This part has two jobs at the joint where a painting robot's forearm rolls: it carries the running surface for a lip seal, and it lines the forearm up with its reducer.

Datum: the reducer's output face, with distances forward. The output is 83.96 mm in diameter, and the reducer's fixed case begins 5 mm behind the face. The forearm is cast aluminium. It butts against the face with a spigot of the same diameter, 24 mm long, which ends at a 92 mm shoulder. Eight screws clamp the two and carry the torque, but don't centre them. The seal, 90 x 115 x 12 mm, sits in the fixed housing from 9 to 21 mm, and the forearm is pushed into it from the front.

Speed is 250°/s. Paint mist and solvent wipes come from the front. 300 a year.

One ring can do both jobs if it bridges the joint. I make it of 420 stainless steel, turned, hardened and ground, so that the lip runs on a hard surface that doesn't rust.

The bore is 84 mm, 0.04 mm over both the spigot and the reducer's output. The ring is 27 mm long: 24 bonded on the spigot up to the shoulder, and 3 standing out behind to slip over the output. That short overlap centres the forearm while the screws go in. It stays 2 mm clear of the fixed case.

Outside it is ground to the seal's 90 mm, which leaves a 3 mm wall and keeps the ring below the 92 mm shoulder. The rear outer edge enters the seal first, so it has a 1.2 mm chamfer to lift the lip. The bore's ends have 0.5 mm chamfers; the rear one finds the reducer's output.

The part in build123d (millimetres):

```python
"""J4 sleeve. The track of the fixed housing's seal; its rear end centres the forearm on the reducer.

z runs forward along the joint's axis, and the reducer's output face is at z = 162.
"""

import math
from build123d import *

LEAD_IN = 0.5
J4_SLEEVE_X = (159, 186)
J4_SEAL = (90, 115, 12)


def bevelled(profile):
    """The corners (radius, height) of a profile, in which a third number is a chamfer."""
    points = []
    for k, (r, h, *chamfer_size) in enumerate(profile):
        for s, g, *_ in (profile[k - 1], profile[(k + 1) % len(profile)]) if chamfer_size else ():
            t = chamfer_size[0] / math.hypot(s - r, g - h)
            points.append((r + (s - r) * t, h + (g - h) * t))
        if not chamfer_size:
            points.append((r, h))
    return points


def half_section(profile, plane=Plane.XY):
    return Face(Wire.make_polygon([plane.from_local_coords((r, 0, h)) for r, h in bevelled(profile)]))


J4_OUT = (84, 162)


def sleeve(outer, inner, start, end, over=0):
    """The profile of a seal's track: the lip comes onto it over the chamfer at its start. Over is what is left on it to be ground."""
    inner, outer = inner / 2 - over, outer / 2 + over
    return [(inner, start, LEAD_IN + over), (outer, start, 1.2 + over), (outer, end), (inner, end, LEAD_IN + over)]


J4_SLEEVE = (J4_SEAL[0], J4_OUT[0], *J4_SLEEVE_X)

with BuildPart() as track:
    revolve(half_section(sleeve(*J4_SLEEVE)), Axis.Z)

result = track.part
```
